An unused or half-closed breaker terminal leaves a hole behind its clamp, where a finger or a stray wire could get in. A small cover must travel with the clamp and close it. Positions run forward from the contact ridges.
- Cable mouth: 9.4 mm wide, from -9.2 to +0.2.
- Clamp: a steel ring whose clamping face moves from -9.2 (open) to 0. In front of that face the ring is open, 12.5 mm wide, and must stay clear for the cable. Behind it is a 2.28 mm wall.
- Ring sides: from 6.25 to 8.53 mm off the middle, each with a notch 1 mm deep, from 4.1 to 7.1 ahead of the clamping face.
- Slot in the case, between ring and mouth: 1.2 mm high, 17.5 wide, from -19.5 to +7.5.
- It must not feed a flame. 800,000 a year.

The clamp already moves the right way, so the cover simply rides on it: a flat plate, 0.9 mm thick in the 1.2 mm slot, moulded in flame-retardant PA6.

Its tail reaches 9.6 mm behind the clamping face. With the clamp fully closed it ends at -9.6, 0.4 past the mouth's rear edge. With the clamp open it ends at -18.8, still inside the slot. The tail is 11.2 mm wide and overlaps the 9.4 mm mouth by 0.9 on each side.

In front, two arms lie on the ring's sides and leave the 12.5 mm between them free for the cable. Each arm ends in a lug, 2.8 mm long and 0.9 deep, that sits in the ring's notch and drags the plate both ways. No snap is needed, because the slot's roof keeps the lugs in the notches. All the features stand on one face, so a plain two-part mould makes it.

CAD program (FreeCAD, mm):

```python
"""Shutter. Lies on the outer edge of the cage, the clamp's steel ring, z = 0. x runs forward from the middle of the ring's rear wall, so the clamping face is at x = 1.14. Its tail follows the cage across the mouth, and keeps wire and finger out."""

import FreeCAD as App
import Part
from FreeCAD import Vector

PLAY = 0.1
CAGE_T = 2.28
CAGE_HALF = 6.25
SHUTTER_T, SHUTTER_L, SHUTTER_HALF, LUG_U, LUG_W, LUG_H = 0.9, 9.6, 5.6, 5.2, 3, 1  # rides in notches of the cage, and closes the mouth behind it

back, end, outer = CAGE_T / 2, LUG_U + LUG_W - PLAY, CAGE_HALF + CAGE_T - PLAY
side = [(back - SHUTTER_L, SHUTTER_HALF), (-back, SHUTTER_HALF), (-back, outer), (end, outer), (end, CAGE_HALF), (back, CAGE_HALF)]
corners = [Vector(x, y, 0) for x, y in side] + [Vector(x, -y, 0) for x, y in side[::-1]]
shutter = Part.Face(Part.makePolygon(corners + corners[:1])).extrude(Vector(0, 0, SHUTTER_T))

upright = [e for e in shutter.Edges if e.BoundBox.ZLength > SHUTTER_T / 2]
shutter = shutter.makeFillet(0.5, [e for e in upright if e.CenterOfMass.x < 0])
upright = [e for e in shutter.Edges if e.BoundBox.ZLength > SHUTTER_T / 2]
shutter = shutter.makeFillet(1, [e for e in upright if abs(e.CenterOfMass.x - back) < 1e-4])

lugs = [
    Part.makeBox(end - LUG_U - PLAY, outer - CAGE_HALF, LUG_H - PLAY, Vector(LUG_U + PLAY, y, PLAY - LUG_H))
    for y in (CAGE_HALF, -outer)
]

result = shutter.multiFuse(lugs).removeSplitter()
Part.show(result)
```
